- Houses a compressor's 230 V, 115 V and 24 V gear behind its rear panel.
- Datum: cabinet's middle and the floor, as x and z in mm, seen in the cabinet's own axes.
- Panel nuts M5 at x -164 and 128, z 335 and 565. A 3 mm hanger strap lies between panel and box, with M5 at x -22, z 445 and 562.
- Wires enter through M32 bushings at x 52 and 100, z 554.
- An air outlet below reaches up to z = 305; the cabinet's top is at 583.
- Contents, 3 kg: a 250 mm device rail round x -50, z 500; boards 60 wide at x 106; a 95 mm transformer at x 13, z 378; two upright capacitors, 45 mm across and up to 94 high; an M20 cord gland underneath.
- Rail devices stand 75.5 mm off the back and may show through the lid.
- Needs earth points and a lid that opens only by tool.
- 300 a year.

Rail and boards side by side need 311 mm, so the box is 320 wide, with 317 inside. Its height of 258 fits between air outlet and cabinet top, and its lower edge stays 16 mm above the outlet.

It is a pan of 1.5 mm DC01 steel with four sides 72 mm deep. That is slightly less than the rail devices, whose fronts then reach through the lid.

All openings are cut before folding: screw holes for panel and strap, two 32.5 mm holes for the bushings, and holes for studs, standoffs and tie mounts. The bottom flange takes the capacitors, the gland and an earth stud. Two holes in each side flange take nuts for lid screws, so the lid opens only with a screwdriver.

The cord gland's hole is 40 mm off the box's back, to leave the lid room: the gland's hexagon, 24 mm across flats, reaches 52 mm from the back at its flats and 54 at its corners, and the lid's rim begins at 55. So even a corner stays 1 mm clear. With the hole 3 mm further out, the flats would touch the rim and a corner would run 2 mm into it.

The powder coat is masked at the earth points, where bare metal must touch.

CAD program (OpenSCAD, mm):

```openscad
// Electrical box. The origin is the middle of its back, at x -18 and z 450 in the cabinet; here y points down, and z away from the rear panel.
// Places are listed in the cabinet's axes, where y runs from the cabinet's front to its rear, and are converted where the holes are cut.

$fn = 96;

BOTH = [-1, 1];
DEPTH = 876;
SHEET = 1.5;
M4 = 4;
M5 = 5;
CAPACITOR_HOLE = 8.5;
BUSHING_X = [52, 100];
BUSHING_Z = 554;
BUSHING_D = 32;
BUSHINGS = [for (x = BUSHING_X) [x, BUSHING_Z]];
BOX_X = -18;
BOX_W = 320;
BOX_D = 72;
BOX_Z = 450;
BOX_H = 258;
LUG_X = -22;
LUG_T = 3;
BOX_Y = DEPTH + LUG_T;
BOX_SCREWS = [for (s = BOTH, k = BOTH) [BOX_X + s * (BOX_W / 2 - 14), BOX_Z + k * (BOX_H / 2 - 14)]];
LUG_SCREWS = [[LUG_X, 445], [LUG_X, 562]];
LID_SCREW_Y = BOX_D - 9;
LID_SCREW_Z = 90;
RAIL_X = -50;
RAIL_Z = 500;
RAIL_L = 250;
RAIL_STUDS = [for (s = BOTH) [RAIL_X + s * (RAIL_L / 2 - 6), RAIL_Z]];
TRANSFORMER = [13, 378];
BOARD_W = 60;
BOARD_MARGIN = 5;
STANDOFF_D = 4.2;
CONTROL_BOARD = [106, 496];
CONTROL_L = 74;
DRIVE_BOARD = [CONTROL_BOARD[0], 400];
DRIVE_L = 110;
MAINS = [-153, 919];  // x and y; keeps the gland's corners clear of the lid's rim
RUN_CAP = [-112, 910];
START_CAP = [-62, 910];
MAINS_HOLE = 20.5;
CORD_EARTH = [-164, 375];
RAIL_EARTH = [-150, 440];
FLOOR_EARTH = [100, 930];  // x and y
TIE_MOUNT_L = 7.93;
TIE_MOUNT_W = 4.75;
LOOM_Z = RAIL_EARTH[1];
COIL_LEAD_Z = 568;
AISLE_X = 68;
CLINCH_M4 = 5.4;  // shank
CLINCH_M5 = 6.4;
CLEAR_M5 = 5.5;

function about(centre, spots) = [for (p = spots) centre + p];

function board_holes(length) =
    [for (s = BOTH, k = BOTH) [s * (BOARD_W / 2 - BOARD_MARGIN), k * (length / 2 - BOARD_MARGIN)]];

BOARD_POSTS = concat(about(CONTROL_BOARD, board_holes(CONTROL_L)), about(DRIVE_BOARD, board_holes(DRIVE_L)));

// Places and the angle of the long side
TIE_MOUNTS = [
    for (x = [-70, -36, 4]) [[x, LOOM_Z], 0],  // loom
    for (x = [15, -75]) [[x, COIL_LEAD_Z], 0],  // coil
    [[AISLE_X, LOOM_Z], 90]  // 24 V
];

function in_box(spots) = [for (p = spots) [p[0] - BOX_X, BOX_Z - p[1]]];

// Holes through sheet.
module pierce(d, places = [[0, 0]]) {
    for (p = places)
        translate([p[0], p[1], 0])
            cylinder(d = d, h = 8, center = true);
}

module tie_mount_holes() {
    for (mount = TIE_MOUNTS)
        translate(concat(in_box([mount[0]])[0], 0))
            rotate(mount[1])
                cube([TIE_MOUNT_L, TIE_MOUNT_W, 8], center = true);
}

// A flange towards +x, bent up at an inside radius of t from the sheet's edge.
module flange(edge, span, t, high) {
    steps = $fn / 4;
    bend = [for (i = [0:steps]) -90 + 90 * i / steps];
    translate([edge, 0, 0])
        rotate([90, 0, 0])
            linear_extrude(height = span, center = true)
                polygon(concat(
                    [[-t, 0]],
                    [for (a = bend) [2 * t * cos(a), 2 * t + 2 * t * sin(a)]],
                    [[2 * t, high], [t, high]],
                    [for (i = [steps:-1:0]) [t * cos(bend[i]), 2 * t + t * sin(bend[i])]],
                    [[-t, t]]
                ));
}

// A sheet of these outside sizes on z = 0, with a flange bent up along each side.
module pan(width, length, t, high) {
    flat_w = width - 4 * t;
    flat_l = length - 4 * t;
    translate([-flat_w / 2, -flat_l / 2, 0])
        cube([flat_w, flat_l, t]);
    for (a = [0, 180]) {
        rotate(a) flange(flat_w / 2, flat_l, t, high);
        rotate(a + 90) flange(flat_l / 2, flat_w, t, high);
    }
}

difference() {
    pan(BOX_W, BOX_H, SHEET, BOX_D);

    // Holes
    pierce(CLEAR_M5, in_box(concat(BOX_SCREWS, LUG_SCREWS)));
    pierce(BUSHING_D + 0.5, in_box(BUSHINGS));
    pierce(CLINCH_M5, in_box([TRANSFORMER]));
    pierce(M5, in_box([CORD_EARTH, RAIL_EARTH]));
    pierce(M4, in_box(RAIL_STUDS));
    pierce(STANDOFF_D, in_box(BOARD_POSTS));
    for (s = BOTH, k = BOTH)
        translate([s * BOX_W / 2, k * LID_SCREW_Z, LID_SCREW_Y])
            rotate([0, 90, 0])
                pierce(CLINCH_M4);
    for (hole = [[CAPACITOR_HOLE, RUN_CAP], [CAPACITOR_HOLE, START_CAP], [MAINS_HOLE, MAINS], [M5, FLOOR_EARTH]])
        translate([hole[1][0] - BOX_X, BOX_H / 2, hole[1][1] - BOX_Y])
            rotate([90, 0, 0])
                pierce(hole[0]);
    tie_mount_holes();
}
```
